A hinged lid holds a casting down while its threads are gauged, and the operator must see the casting through it. Datum in mm: fixture's middle, x to the right, y back, z up from the fixture plate.

- Underside at z 96. A strip of foam, 130 × 16, is stuck under it at x 0, y 30 and pushes up with 83 N.
- Hinges on the right wall, outer face x 90: flaps on top of the lid, M3 screws at x 79, y 51, 69, 95 and 113.
- Latch on the left at x −85, y 82: a bar 12 × 45, underside z 104, on an 18 mm foot. Along y it holds the lid; turned along x it must let the lid rise past it.
- In front of y −28 the casting stands higher than the lid.

Indoors, wiped with mild cleaner. 150 a year.

Extruded acrylic sheet is clear, cheap and cuts cleanly by laser, which leaves a smooth edge for the operator's fingers. Between the foam and the latch there is exactly room for 8 mm.

That is strong enough. Each side carries about 41 N, and even if only the 50 mm nearest the foam work, the stress in the middle is 41 × 52 / (50 × 8² / 6) = 4 MPa.

The plate measures 179.5 × 106 mm with 4 mm corners. It starts at y 21, just in front of the foam, and stays well behind the high part of the casting.

A notch 20 mm wide runs 32 mm in from the left edge. With the latch turned along x, its bar passes with 4 mm on each side. Turned back, it overlaps the lid by 12.5 mm beyond each side of the notch.

The hinge screws go into M3 threads tapped straight through the acrylic, so no nuts stick out below.

The model, in CadQuery:

```python
"""Housing lid. x and y run from the fixture's middle; z = 0 is the lid's underside, 96 above the fixture plate."""

import cadquery as cq

JIG_T, LID_T = 10, 8
WALL_X = 85
WALL_Y = 82
LEFT_LID_Y = (21, 127)
LEFT_HINGES = (-22, 22)
HINGE_SCREWS = 18
HINGE_IN = 11
LATCH_NOTCH = (20, 27)


def pair(spacing, middle=0):
    return middle - spacing / 2, middle + spacing / 2


def patch(xs, ys, r):
    """A plate of the lid's thickness, between two x and two y, with rounded corners."""
    return (
        cq.Workplane("XY")
        .center(sum(xs) / 2, sum(ys) / 2)
        .rect(xs[1] - xs[0], ys[1] - ys[0])
        .extrude(LID_T)
        .edges("|Z")
        .fillet(r)
    )


def lid_blank(xs, ys, latch, hinges):
    """A lid that is hinged along xs[1] and notched at xs[0] for its turn latch."""
    notch = patch(pair(2 * LATCH_NOTCH[1], latch[0]), pair(LATCH_NOTCH[0], latch[1]), 2)
    screws = [(xs[1] - HINGE_IN, y) for m in hinges for y in pair(HINGE_SCREWS, m)]
    return (
        patch((xs[0], xs[1] - 1 / 2), ys, 4)
        .cut(notch)
        .faces(">Z")
        .workplane(origin=(0, 0, LID_T))
        .pushPoints(screws)
        .hole(3)  # A thread at its major diameter.
    )


lid = lid_blank(pair(2 * WALL_X + JIG_T), LEFT_LID_Y, (-WALL_X, WALL_Y), [WALL_Y + y for y in LEFT_HINGES])

result = lid
```
